- A linear guide block lies in a channel under a cast aluminium support. This part presses it sideways against the channel's far wall, with about 10 kN, so that it cannot creep.
- Datum, mm: the block's free side face and the channel's ceiling.
- The channel is 17 deep. Its flank starts 26 from the block at the ceiling and leans outward 30° from vertical towards the open mouth.
- Two M8 screws come down through the ceiling, 19 from the block and 94 apart, each tightened to 8 N m. Nothing can be held from below.
- Nothing may hang out of the mouth, because the bed is close.
- Oil mist and metal dust all year; 400 pieces a year.

The channel's flank is already a ramp, so a bar with one matching side does the job. Drawn upwards, it is forced towards the block. Each screw pulls 8 / (0.2 x 0.008) = 5 kN. With friction of 0.14 on both sides, the two give just over 10 kN sideways.

The threads are in the gib itself, since no nut could be held from below. At 10 mm thick it gives M8 1.25 diameters of thread.

When tight it sits 1.5 mm under the ceiling, which is its room to draw up, and 5.5 mm inside the mouth. It is 114 mm long, so 10 mm remain from each screw's axis to the end.

The section is 27 mm wide at the top and 31 mm below, where a 2 mm upright land replaces a sharp edge. Back and flank are milled from C45 bar in one set-up. Zinc plating guards against rust.

The model, in CadQuery:

```python
"""Gib: x from the guide block's side, y from its middle, z up from its underside, which lies 11.5 below the channel's ceiling when tight.

CHANNEL and CLAMP_X are measured from the support's side.
"""

import math
import cadquery as cq

MOUTH = 0.5  # chamfer of tapped holes
CHANNEL = (51, 147)  # at its ceiling
BLOCK_WIDTH = 70  # narrow size 35 guide block, ISO 12090-1: four M8 on 50 x 50
BLOCK_SCREW = 8  # of blocks and gibs
CLAMP_X = 140  # screws of the gib that clamps a block sideways
CLAMP_PITCH = 94
WEDGE_ANGLE = 30
GIB_LENGTH = 114
GIB_THICK = 10
GIB_LAND = 2  # below its flank
GIB_DRAW = 1.5  # room over it to draw up
WEDGE_SLOPE = math.tan(math.radians(WEDGE_ANGLE))
GIB_X = CHANNEL[0] + BLOCK_WIDTH
GIB_TOP = CHANNEL[1] + GIB_DRAW * WEDGE_SLOPE - GIB_X
GIB_WIDTH = GIB_TOP + (GIB_THICK - GIB_LAND) * WEDGE_SLOPE

gib = (
    cq.Workplane("XZ")
    .polyline([(0, 0), (GIB_WIDTH, 0), (GIB_WIDTH, GIB_LAND), (GIB_TOP, GIB_THICK), (0, GIB_THICK)])
    .close()
    .extrude(GIB_LENGTH / 2, both=True)
    .faces(">Z")
    .workplane(origin=(CLAMP_X - GIB_X, 0, GIB_THICK))
    .rarray(1, CLAMP_PITCH, 1, 2)
    .cskHole(BLOCK_SCREW, BLOCK_SCREW + 2 * MOUTH, 90)
)

result = gib
```
